Small levers in a breaker's mechanism swing on pins fixed in a plastic carrier. Design that pin; 3,000,000 are used a year.

Heights are from the face of the carrier's boss.
- The boss has a through hole of 1.98 mm diameter and 3.5 mm length. The pin must hold in it by itself and may not stick out below.
- The lever lies from 0.1 to 2.1 mm above the face, with a 2.15 mm bore. It must turn freely and not come off.
- Another moving part passes 3.4 mm above the face.
- The worst side load on the lever is 45 N with the contacts closed.
- It is pushed in from the lever's side, in one stroke.

A headed pin does everything in one piece: shank for bearing and press fit, head to keep the lever on. Cold heading from C10C wire makes it with almost no waste, and zinc protects it.

The shank is 2 mm in diameter, 0.02 mm over the hole, while the lever's 2.15 mm bore stays free. A smooth shank can't be relied on to hold: a hole moulded 0.02 mm too wide leaves it no grip at all. So the shank has a straight rolled knurl, 3 mm long from the taper up and 2.08 mm over the crests; that is 0.1 mm over the hole, 0.08 mm over one moulded so wide, and still passes through the lever's bore. Its grooves, 1.92 mm across, take nearly half of the plastic that the crests push aside; the rest widens the boss a little. It ends 0.2 mm inside the boss, and the lever turns on smooth shank. The shank is 5.7 mm long: 3.5 in the boss and 2.2 above it. That puts the head 0.1 mm clear of the lever, and the lower end flush with the carrier.

The head is 3.4 mm in diameter and 0.7 mm thick. Its top lies 2.9 mm above the boss, half a millimetre under the part that passes over it.

The load acts at the lever's middle, 1.1 mm above the boss: 45 x 1.1 / 0.785 = 63 N/mm² in bending. If only the knurl holds the pin, the load bends it 0.2 mm further down, where the grooves leave 1.92 mm: 45 x 1.3 / 0.695 = 84 N/mm², still low for this steel. A small taper at the lower end starts the pin in its hole.

The part in FreeCAD (millimetres):

```python
"""Pivot pin. z = 0 is the middle of the lever, 1.1 above the face of the boss."""

import FreeCAD as App
import Part
from FreeCAD import Vector

PLAY = 0.1
PIN_D = 2
CARRIER_Z = (-4.6, -2.2)
ARM_Z = 1
KNURL_D = (2.08, 1.92)  # over the crests and in the grooves; grips a hole of 1.98, even one moulded wide
KNURL_L = 3
TEETH = 24
PIVOT = [(0, CARRIER_Z[0]), (PIN_D / 2 - 0.2, CARRIER_Z[0]), (PIN_D / 2, CARRIER_Z[0] + 0.3), (PIN_D / 2, ARM_Z + PLAY),
         (1.7, ARM_Z + PLAY), (1.7, ARM_Z + 0.8), (0, ARM_Z + 0.8)]

points = [Vector(x, 0, z) for x, z in PIVOT]
section = Part.Face(Part.makePolygon(points + points[:1]))

pin = section.revolve(Vector(0, 0, 0), Vector(0, 0, 1), 360)

# The knurl replaces the smooth shank from the taper up
foot = Vector(0, 0, CARRIER_Z[0] + 0.3)
corners = [foot + App.Rotation(Vector(0, 0, 1), 180 * k / TEETH).multVec(Vector(KNURL_D[k % 2] / 2, 0, 0))
           for k in range(2 * TEETH)]
knurl = Part.Face(Part.makePolygon(corners + corners[:1])).extrude(Vector(0, 0, KNURL_L))

result = pin.cut(Part.makeCylinder(PIN_D, KNURL_L, foot)).fuse(knurl)
Part.show(result)
```
